A large wall clock has a round plywood case, 696 mm outside diameter, 75 mm deep, with a 12 mm wall glued up from four 3 mm plies. The outer ply closes on itself in a scarf joint 30 mm long around the girth. We need a piece that crosses this joint at about mid-depth and keeps the ply's thin ends from lifting. The other three plies are whole here and carry the case's load, so this piece only has to resist peeling.

It is in view from the side, next to a black steel frame. The case slides into that frame after your piece is on, and the frame's inside radius is 370 mm from the case's centre. Nothing may come through to the inside of the wall. Heated, dry rooms; 3,000 a year.

The joint needs a clamp that follows the case's curve, so I use a strip of 1.5 mm DC01 steel rolled to a 348 mm inside radius. It is powder coated black to match the frame.

The strip is 50 mm long, which covers the 30 mm scarf and 10 mm of sound ply at each end. It is 20 mm wide.

Two 3.8 mm holes, 20 mm apart around the girth, take 3.5 x 9.5 tapping screws. Each screw stands 5 mm inside an end of the scarf, where one of the ply's two tapered ends is thin. Through 1.5 mm of steel the screws enter the wood by 8 mm, so they stop 4 mm short of the inside.

Strip and 2.9 mm screw heads reach a radius of about 352 mm, well inside the frame's 370.

The part in OpenSCAD (millimetres):

```openscad
// Seam strap.

$fn = 96;

DRUM_R = 348;
STRAP_L = 50;
STRAP_W = 20;
STRAP_T = 1.5;
STRAP_PITCH = 20;
STRAP_HOLES = [for (s = [-1, 1]) s * degrees(STRAP_PITCH / 2 / DRUM_R)];
SCREW_HOLE = 3.8;

function degrees(radians) = radians * 180 / PI;

module seam_strap(r, t, length, width, holes, hole_d) {
    sweep_angle = degrees(length / (r + t / 2));

    difference() {
        rotate([0, 0, -sweep_angle / 2])
            rotate_extrude(angle = sweep_angle, $fn = 1440)
                translate([r, -width / 2])
                    square([t, width]);

        for (a = holes)
            rotate([0, 0, a])
                translate([r, 0, 0])
                    rotate([0, 90, 0])
                        cylinder(h = 4 * t, d = hole_d, center = true);
    }
}

seam_strap(
    r = DRUM_R,
    t = STRAP_T,
    length = STRAP_L,
    width = STRAP_W,
    holes = STRAP_HOLES,
    hole_d = SCREW_HOLE
);
```
